The tall sheet cover on each end of a laser cutter's gantry is screwed down at its foot, and its upper half needs holding. Design the stay that does this, 120 a year.

Datum: the axis of the gantry's post, on the post's top face, with y pointing outward. The face reaches to y 75 and has two M6 threads, 12 deep, at x ±40, y 62. The cover's inner face stands upright at y 113. Its four M5 screws come from outside through clearance holes at x ±35, 75 and 120 above the datum. Nobody can reach behind the cover with a spanner.

The cover weighs about 15 kg, half of it on the stay, and the gantry brakes at 18.5 m/s² along x. People also lean on the cover: allow 200 N inward at the upper screws.

An angle with one bend joins a flat face to an upright one, so the stay is 4 mm S235, laser cut and bent. Its foot lies on the post from y 50 and runs out past the post's edge; the upright stands with its outer face at y 113, flat against the cover, and is 135 high.

The four cover holes are tapped M5 straight into the sheet. Four millimetres gives five turns of thread, and nobody needs to hold a nut behind the cover. The foot has 6.6 holes for the M6 screws, which leave a little room to line the upright up.

Someone leaning is the worst case: 200 x 120 = 24,000 N mm, which the foot carries back to its screws. Their holes leave 97 of width there, so the modulus is 258 mm³ and the stress 93 MPa. Braking gives only 7.5 x 18.5 = 139 N, and that acts along the upright's wide direction. Powder coating matches the cover.

The part in build123d (millimetres):

```python
"""Cover stay. Stands on the gantry's post, here called the riser, and holds the upper half of an end cover.

x and y start from the post's axis, but z from the floor: the post's top face lies at z 850.
"""

import math
from itertools import product as combinations
from build123d import *

UP = (0, 0, 1)
REAR = (1, 0, 0)
FAR = (0, 1, 0)
NEAR = (0, -1, 0)
CUT = Mode.SUBTRACT


def both(size, middle=0):
    return (middle - size, middle + size)


def grid(xs, ys, zs):
    return list(combinations(*(v if isinstance(v, (list, tuple)) else [v] for v in (xs, ys, zs))))


def level(points, **at):
    """The same points, moved along one axis onto another face."""
    return [(at.get("x", x), at.get("y", y), at.get("z", z)) for x, y, z in points]


CLEAR = {3: 3.4, 4: 4.5, 5: 5.5, 6: 6.6, 8: 9, 10: 11, 12: 13.5}
SKIN = 2
BRACKET_T = 4
CARRIAGE_Y = (1132, 1343)
CARRIAGE_Z = (645, 669.5)
RISER_Y = 1230
RISER_Z = (CARRIAGE_Z[1] + 22, 828, 850)
STAY_W = 110
STAY_TOP = 985
STAY_FEET = grid(both(40), 62, 0)
STAY_SCREWS = grid(both(35), 0, (925, 970))


def rods(d, points, way, length, mode=Mode.ADD):
    with Locations(*[Plane(origin=p, z_dir=way).location for p in points]):
        Cylinder(d / 2, length, align=(Align.CENTER, Align.CENTER, Align.MIN), mode=mode)


def holes(d, points, way, depth):
    rods(d, points, way, depth, CUT)


def section_plane(axis, at):
    """The plane across an axis; its sketch takes the two other coordinates in their order."""
    return {"x": Plane.YZ.offset(at), "y": Plane.XZ.offset(-at), "z": Plane.XY.offset(at)}[axis]


def sketch(plane, corners):
    """An outline through corners (u, v), or (u, v, radius) where they are rounded."""
    with BuildSketch(plane) as outline:
        Polygon(*[c[:2] for c in corners], align=None)
        for corner in corners:
            if len(corner) == 3:
                fillet(outline.vertices().sort_by_distance(corner[:2])[0], corner[2])
    return outline.sketch


def prism(axis, span, corners, mode=Mode.ADD):
    way = {"x": REAR, "y": FAR, "z": UP}[axis]
    extrude(sketch(section_plane(axis, min(span)), corners), abs(span[1] - span[0]), dir=way, mode=mode)


def fold(axis, span, line, t=SKIN, radius=None):
    """Sheet bent about an axis. The line is its face on the outside of the first bend."""
    points = [Vector(p) for p in line]
    runs = [(b - a).normalized() for a, b in zip(points, points[1:])]
    turns = [math.copysign(1, a.cross(b).Z) for a, b in zip(runs, runs[1:])]
    normals = [Vector(-run.Y, run.X) * turns[0] for run in runs]
    mitres = [normals[0], *((a + b) / (1 + a.dot(b)) for a, b in zip(normals, normals[1:])), normals[-1]]
    faces = []
    for depth in (0, t):
        radii = [[], *([(radius or t) + (t - depth if turn == turns[0] else depth)] for turn in turns), []]
        faces.append([(p.X + m.X * depth, p.Y + m.Y * depth, *r) for p, m, r in zip(points, mitres, radii)])
    prism(axis, span, faces[0] + faces[1][::-1])


outer = CARRIAGE_Y[1] - RISER_Y
with BuildPart() as p:
    fold("x", both(STAY_W / 2), [(STAY_FEET[0][1] - 12, RISER_Z[2]), (outer, RISER_Z[2]), (outer, STAY_TOP)], BRACKET_T)
    holes(CLEAR[6], level(STAY_FEET, z=RISER_Z[2]), UP, BRACKET_T)
    holes(5, level(STAY_SCREWS, y=outer), NEAR, BRACKET_T)

result = p.part
```
